We need the fixed foot of a small desktop robot arm, 150 a year. Datum: the plywood board's top, on the vertical turning axis.

- Board: three 3.5 mm wood screws on an 84 mm circle. Stay inside a 120 mm circle.
- Servo, shaft up on the axis: case 22.8 × 12.2 mm, ears' underside at z = 18.8. The case hangs 15.9 to 18.5 mm below that, depending on make. Ear holes for 2 mm tapping screws lie 8.6 mm to one side of the axis and 19.2 mm to the other. The lead leaves the nearer end, 4 mm over the case's bottom, and its 7.9 × 2.6 mm plug must get out at the back.
- Turning disc, 70 mm across: flat underside at z = 31, with a ring groove from radius 27.2 to 29.3, 1.2 mm deep at its sides. Screw ends under it sweep down to z = 27.6 inside radius 23.

The disc brings 1.8 N of weight and 0.145 N m of tipping moment. The servo's shaft can pull down, but a hard sideways knock must not be left to it alone. Stall torque is 0.18 N m. Indoor use.

The tipping moment decides the shape. The weight alone could balance only 1.8 N × 31.5 mm = 0.057 N m, so the disc needs a wide seat and a pull from the shaft. I put a flat ring, 63 mm across, inside the rim of a 68 mm drum. Its edge carries 0.145/0.0315 = 4.6 N. A spigot on the ring enters the disc's groove with 0.3 mm of play and stops the disc there when it is knocked sideways.

At 150 a year this is a PLA print, flange down, so that the sliding face is a flat top layer. The ring stands on a 45° corbel and needs no support.

The servo's pedestal is open at one side, so the servo slides in with its lead in a slot. The floor under it is open too, which gives the tallest case 0.3 mm over the board. A 9 × 5 mm window passes the plug. The flange is 4 mm thick, with three lobes out to radius 50 mm round the wood screws.

CAD program (CadQuery, mm):

```python
"""Base."""

import math
import cadquery as cq

EAR_PILOT = 1.6
LEAD_IN = 0.4  # chamfer at the mouths of the screw holes and the servo's seat, and on the spigot's edges
SERVO_L = 22.8
SERVO_W = 12.2
SERVO_END = 6.1  # from the output to the lead's end of the case
SERVO_MID = SERVO_END - SERVO_L / 2
EAR_PITCH = 27.8
EAR_X = (SERVO_MID - EAR_PITCH / 2, SERVO_MID + EAR_PITCH / 2)
SEAT_PLAY = 0.5
SEAT_L, SEAT_W = SERVO_L + SEAT_PLAY, SERVO_W + SEAT_PLAY
DRUM_D, DRUM_H, DRUM_FILLET = 68, 30, 4
DRUM_WALL, DRUM_FLOOR = 2, 1.2
FLANGE_T, LOBE_R, LOBE_AT, FLANGE_WAIST = 4, 22, 28, 35
LOBES = 3
LOBE_SWEEP = 68  # half of each lobe's arc
FOOT_CIRCLE, FOOT_HOLE = 84, 3.8
BASE_SERVO_TURN = 75  # its lead leaves at the back of the drum
PEDESTAL_L, PEDESTAL_BACK, PEDESTAL_FRONT, PILOT_DEPTH = 35, 8.5, 4, 5.5
PEDESTAL_H = 18.8  # over an open floor: it takes the tallest MG90S case, 18.5 under the ears
LEAD_SLOT_Y, LEAD_SLOT_H = 2.5, 8  # closed end of the lead's slot in the pedestal
LEAD_WAY_W, LEAD_WAY_H = 9, 5  # passes a servo plug
RING_D, RING_BORE = 63, 55  # greased slide ring inside the drum's rim, on which the disc rests
SPIGOT_D = 58
SPIGOT_H = 1.2
DISC_GAP = 1


def polar(length, angle, start=(0, 0)):
    return (start[0] + length * math.cos(math.radians(angle)), start[1] + length * math.sin(math.radians(angle)))


def bore(d, length):
    """A through hole from z = 0 up, with a lead-in at both ends."""
    return (
        cq.Workplane("XZ")
        .polyline([(0, 0), (d / 2 + LEAD_IN, 0), (d / 2, LEAD_IN), (d / 2, length - LEAD_IN), (d / 2 + LEAD_IN, length), (0, length)])
        .close()
        .revolve(360, (0, 0), (0, 1))
    )


def seat_mouth(length, width):
    """The lead-in of a servo's seat, below z = 0."""
    return cq.Workplane("XY").rect(length + 2 * LEAD_IN, width + 2 * LEAD_IN).extrude(-LEAD_IN, taper=45)


rim = LOBE_AT + LOBE_R + 1
base = (
    cq.Workplane("XZ")
    .moveTo(0, 0)
    .lineTo(rim, 0)
    .lineTo(rim, FLANGE_T)
    .lineTo(DRUM_D / 2 + DRUM_FILLET, FLANGE_T)
    .tangentArcPoint((DRUM_D / 2, FLANGE_T + DRUM_FILLET), relative=False)
    .lineTo(DRUM_D / 2, DRUM_H)
    .lineTo(0, DRUM_H)
    .close()
    .revolve(360, (0, 0), (0, 1))
)

step = 360 / LOBES
lobes = [[polar(LOBE_R, k * step + a, polar(LOBE_AT, k * step)) for a in (-LOBE_SWEEP, 0, LOBE_SWEEP)] for k in range(LOBES)]
outline = cq.Workplane("XY").moveTo(*lobes[-1][-1])
for k, lobe in enumerate(lobes):
    outline = outline.threePointArc(polar(FLANGE_WAIST, (k - 0.5) * step), lobe[0]).threePointArc(lobe[1], lobe[2])
base = base.intersect(outline.close().extrude(DRUM_H))
base = base.cut(cq.Workplane("XY", origin=(0, 0, DRUM_FLOOR)).circle(DRUM_D / 2 - DRUM_WALL).extrude(DRUM_H))

# Slide ring and spigot, on a corbel inside the rim: the ring takes the turret's weight and tipping moment,
# and the servo's shaft, whose end float takes up the print's error in height, only holds the disc down
wall, mouth, face = DRUM_D / 2 - DRUM_WALL, RING_BORE / 2, DRUM_H + DISC_GAP
top = face + SPIGOT_H
ring = (
    cq.Workplane("XZ")
    .polyline([
        (mouth, DRUM_H), (wall, DRUM_H - wall + mouth), (wall, DRUM_H), (RING_D / 2, DRUM_H), (RING_D / 2, face),
        (SPIGOT_D / 2, face), (SPIGOT_D / 2, top - LEAD_IN), (SPIGOT_D / 2 - LEAD_IN, top),
        (mouth + LEAD_IN, top), (mouth, top - LEAD_IN),
    ])
    .close()
    .revolve(360, (0, 0), (0, 1))
)
base = base.union(ring)

for k in range(LOBES):
    base = base.cut(bore(FOOT_HOLE, FLANGE_T).translate((*polar(FOOT_CIRCLE / 2, k * step), 0)))

# Pedestal for the MG90S case and its ear screws; it is open at one side, from which the servo slides in
seat = cq.Plane(origin=(0, 0, 0), xDir=(*polar(1, BASE_SERVO_TURN), 0), normal=(0, 0, 1))
pedestal = (
    cq.Workplane(seat)
    .transformed(offset=(SERVO_MID, (PEDESTAL_BACK - PEDESTAL_FRONT) / 2, DRUM_FLOOR))
    .rect(PEDESTAL_L, PEDESTAL_BACK + PEDESTAL_FRONT)
    .extrude(PEDESTAL_H - DRUM_FLOOR)
    .edges("|Z")
    .fillet(2)
)
base = base.union(pedestal)

seat_top = cq.Workplane(seat).transformed(offset=(SERVO_MID, 0, PEDESTAL_H))
base = base.cut(seat_top.rect(SEAT_L, SEAT_W).extrude(-PEDESTAL_H))
base = base.cut(cq.Workplane(obj=seat_mouth(SEAT_L, SEAT_W).val().moved(seat_top.plane.location)))
pilots = (
    cq.Workplane(seat)
    .transformed(offset=(0, 0, PEDESTAL_H))
    .pushPoints([(x, 0) for x in EAR_X])
    .circle(EAR_PILOT / 2)
    .extrude(-PILOT_DEPTH)
)
base = base.cut(pilots)

# Way for the lead: a slot in the pedestal's end, open at the same side, and a window in the drum over the flange
lead_slot = (
    cq.Workplane(cq.Plane(origin=(0, 0, 0), xDir=seat.yDir, normal=seat.xDir))
    .polyline([(-SEAT_W / 2, DRUM_FLOOR), (LEAD_SLOT_Y, DRUM_FLOOR), (LEAD_SLOT_Y, LEAD_SLOT_H), (-SEAT_W / 2, LEAD_SLOT_H + LEAD_SLOT_Y + SEAT_W / 2)])
    .close()
    .extrude(PEDESTAL_L / 2)
)
window = (
    cq.Workplane(seat)
    .transformed(offset=(DRUM_D / 2, 0, FLANGE_T + DRUM_FILLET))
    .box(2 * DRUM_FILLET, LEAD_WAY_W, LEAD_WAY_H)
)
base = base.cut(lead_slot).cut(window)

result = base
```
